A silicone fin, 1 mm thick, has to be held against the flat underside of each ray that swings it, and must come off for replacement. Please design the piece underneath.

Datum: the screw's axis, on the ray's flat. The ray is 7 mm wide. Its flat runs 15 mm inboard and 16 mm outboard of the screw, where the ray ends in a round tip. A 2.2 mm tapping screw comes through from above and stands 6.5 mm out of the flat. Seven millimetres inboard is a hole 2.7 mm wide and 2.5 mm deep. The fin has a 4.4 mm hole at the screw and a 3 mm hole at the other position.

The fin beats up to three times a second in pool water. It must not be crushed or cut. The same piece holds both ends of each fin to fixed posts, which have the same two holes; there the screw stands only 6 mm out. Quantity: 660 a year, for 30 robots with 18 rays and four posts each.

Silicone creeps out from under a screw that keeps tightening, so the piece needs a hard stop. A 4 mm collar, 0.8 mm high, passes through the fin and lands on the ray. It limits the squeeze on the 1 mm sheet to 20%, however hard the screw is driven.

One screw alone would let the strip turn. A 2.4 mm peg, 7 mm inboard, enters the ray's hole and lines it up.

The strip is 24 mm long and 6.5 mm wide with round ends, so it stays inside the ray's outline. It is 5.7 mm thick; with the collar that gives the screw a 1.7 mm pilot 6.5 mm long, all that it can reach. The screw's point takes about 2 mm of its reach, so some 4.5 mm of full thread hold on a ray, twice the screw's diameter, and 4 mm on a post.

Sintered PA12 takes the tapping screw directly and needs no tool. All outer edges have a 1 mm radius, and the parts are tumbled so that they don't cut the fin.

The part in CadQuery (millimetres):

```python
"""Clamp strip.

The origin is on the screw's axis, in the face that presses the fin, 0.8 below the ray's flat; y points outboard, z up to the ray.
"""

import cadquery as cq

SMALL_PILOT = 1.7
COLLAR_D = 4  # round a clamping screw, it sets the squeeze of the silicone
RAY_L = 46
RAY_W = 7
RAY_SCREW = 30
STRIP_T, STRIP_PEG, PEG_D = 5.7, 7, 2.4
FIN_GAP = 0.8

tip, heel = RAY_L - RAY_SCREW - 2 - RAY_W / 2, -STRIP_PEG
strip = (
    cq.Workplane("XY")
    .center(0, (tip + heel) / 2)
    .slot2D(tip - heel + RAY_W - 0.5, RAY_W - 0.5, 90)
    .extrude(-STRIP_T)
    .faces("|Z")
    .edges()
    .fillet(1)
)
peg = cq.Workplane("XY").center(0, heel).circle(PEG_D / 2).extrude(FIN_GAP + 2)
collar = cq.Workplane("XY").circle(COLLAR_D / 2).extrude(FIN_GAP)
pilot = (
    cq.Workplane("XY", origin=(0, 0, FIN_GAP))
    .circle(SMALL_PILOT / 2)
    .extrude(-FIN_GAP - STRIP_T)
)

result = strip.union(peg).union(collar).cut(pilot)
```
